- Short upright link that feeds a burner's small flame: 1.2 m³/h of natural gas at 20 mbar.
- Datum: bottom of the socket in the elbow below. The socket is 11 mm deep and made for 8 mm pipe, held by an olive.
- Above is a straight compression fitting for 8 mm pipe, bored right through. Its mouth is at 27 mm and its far end at 59 mm.
- Each olive needs 11 mm of pipe.
- The upper fitting hangs on taper threads, so it may end up as much as 6 mm higher.
- Little pressure may be lost: the jet has only about 16 mbar to work with.
- 1,500 a year.

Both fittings ask for 8 mm pipe; wall, metal and length are open. Copper is soft enough for the olives to bite and seal.

A 1 mm wall leaves a 6 mm bore. There 1.2 m³/h flows at about 11 to 12 m/s, a velocity head of under 0.5 mbar, which the jet can spare.

The length is 44 mm: 11 mm in the elbow, 16 mm in the open and 17 mm in the upper fitting. That last figure is the 11 mm the olive needs plus 6 mm for the threads. If the fitting sits 6 mm high, the grip is still full. If it sits lower, the pipe slides further into the through bore, which has 15 mm left.

The pipe is sawn from stock tube and deburred, so that no chips reach the jet. It has no bends, so it can be pushed home in the elbow before the olives are tightened.

CAD program (OpenSCAD, mm):

```openscad
// Branch pipe.

$fn = 96;

SHOWING = 2.5;
END_Z = 341;
HOLDER_L = 39;
HOLDER_TOP = END_Z - SHOWING;
HOLDER_Z = HOLDER_TOP - HOLDER_L;
TAP_UP = 17;
TAP_DOWN = 22;
TAP_Z = HOLDER_Z - SHOWING - TAP_UP;
PIPE_D = 8;
PIPE_WALL = 1;
FITTING_L = 24;
PIPE_GRIP = 11;
ELBOW_H = 26;
PIPE_SLACK = 6;  // beyond the length that the olive needs
UNION_END = 21;
UNION_NUT = 18;
UNION_NECK = 15;
UNION_MALE = 16;
UNION_L = UNION_END + UNION_NUT + UNION_NECK;
NIPPLE_L = 44;
MAKE_UP = 13;
VALVE_L = 78;
LOWER_Z = UNION_L + UNION_MALE - MAKE_UP + VALVE_L / 2;
UPPER_Z = LOWER_Z + VALVE_L + NIPPLE_L - 2 * MAKE_UP;
PIPE_Z = UPPER_Z + ELBOW_H - PIPE_GRIP;
PIPE_L = TAP_Z - TAP_DOWN - FITTING_L + PIPE_GRIP + PIPE_SLACK - PIPE_Z;
d = PIPE_D;
wall = PIPE_WALL;
length = PIPE_L;

linear_extrude(height = length)
    difference() {
        circle(r = d / 2);
        circle(r = d / 2 - wall);
    }
```
